Wanted: the spool for a brake magnet's coil, 10,000 a year. It is wound on a machine, pushed into a steel body and sealed with resin.

The wire is 0.17 mm thick over its enamel, and 1,200 turns must fit, with something in hand because they won't lie perfectly. The coil takes 24 V and 6.7 W for whole shifts, and everything round it must stand 130 °C.

The body's pocket is a ring on one axis: 17.0 mm inside, 28.4 mm outside and 11.8 mm deep from the pole face. At least 0.7 mm of resin has to cover the spool, and its surface must stay below the pole face, where an armature strikes. Resin must also get past the spool's rims, to carry the heat to the outer wall. The wire's ends are joined to the cable outside the spool, in a notch 6 mm wide that cuts through the pocket's outer wall from the pole face to 5 mm below it.

Every tenth of plastic costs copper here, so the walls are as thin as I expect them to fill: 0.9 mm at the flanges' roots and 0.8 to 0.9 at the core. The core is 19.0 mm across and the flanges 28.1. At a length of 10.9 mm, 9.1 mm are left for the wire. Wound to 27.8 mm, the room is 9.1 × 4.4 = 40 mm², and 1,200 turns at 0.17 mm square take 35.

The length leaves 0.9 mm to the pole face: 0.7 of resin and 0.2 clear. The flanges stop 0.15 mm short of the pocket's wall all round, which lets the resin through.

PBT-GF30 stays stiff at 130 °C and doesn't give way under the winding's pull. In the mould a core forms the bore, with 0.55 degrees of draft from 17.2 mm up, and two slides form the winding room, so the flanges thin by 1 degree toward their rims. A flat 0.5 mm deep on the rim keeps the gate's stub off the pocket's wall. It leaves both flanges only 4.05 mm high there, so the room that lies fully between them is 9.1 × 4.05 = 37 mm². The 1,200 turns still fit, but with 2 mm² in hand instead of 5.

CAD program (build123d, mm):

```python
"""Brake bobbin. z = 0 is the end on the pocket's floor, 11.8 below the pole face."""

import math
from build123d import *

OUTER_DRAFT = 1.0
MOULD_DRAFT = 0.55
BOBBIN_BORE, BOBBIN_CORE_D, BOBBIN_D, BOBBIN_L, BOBBIN_WALL = 17.2, 19.0, 28.1, 10.9, 0.9
BOBBIN_FILLET = 0.3
BOBBIN_GATE_FLAT = 0.5


def lean(height, degrees):
    return height * math.tan(math.radians(degrees))


def round_edges(builder, d):
    return builder.edges().filter_by(GeomType.CIRCLE).filter_by(lambda e: math.isclose(e.radius, d / 2))


def half_section(*points):
    """Half of a round piece, from (diameter, z) points."""
    with BuildSketch(Plane.XZ) as section:
        Polygon(*[(d / 2, z) for d, z in points], align=None)
    return section.sketch


rim = BOBBIN_WALL - lean((BOBBIN_D - BOBBIN_CORE_D) / 2, OUTER_DRAFT)
with BuildPart() as bobbin:
    revolve(half_section(
        (BOBBIN_BORE + 2 * lean(BOBBIN_L, MOULD_DRAFT), 0), (BOBBIN_D, 0), (BOBBIN_D, rim), (BOBBIN_CORE_D, BOBBIN_WALL),
        (BOBBIN_CORE_D, BOBBIN_L - BOBBIN_WALL), (BOBBIN_D, BOBBIN_L - rim), (BOBBIN_D, BOBBIN_L), (BOBBIN_BORE, BOBBIN_L)), Axis.Z)
    fillet(round_edges(bobbin, BOBBIN_CORE_D), BOBBIN_FILLET)
    split(bisect_by=Plane.YZ.offset(BOBBIN_D / 2 - BOBBIN_GATE_FLAT), keep=Keep.BOTTOM)  # keeps the gate's stub off the pocket's wall

result = bobbin.part
```
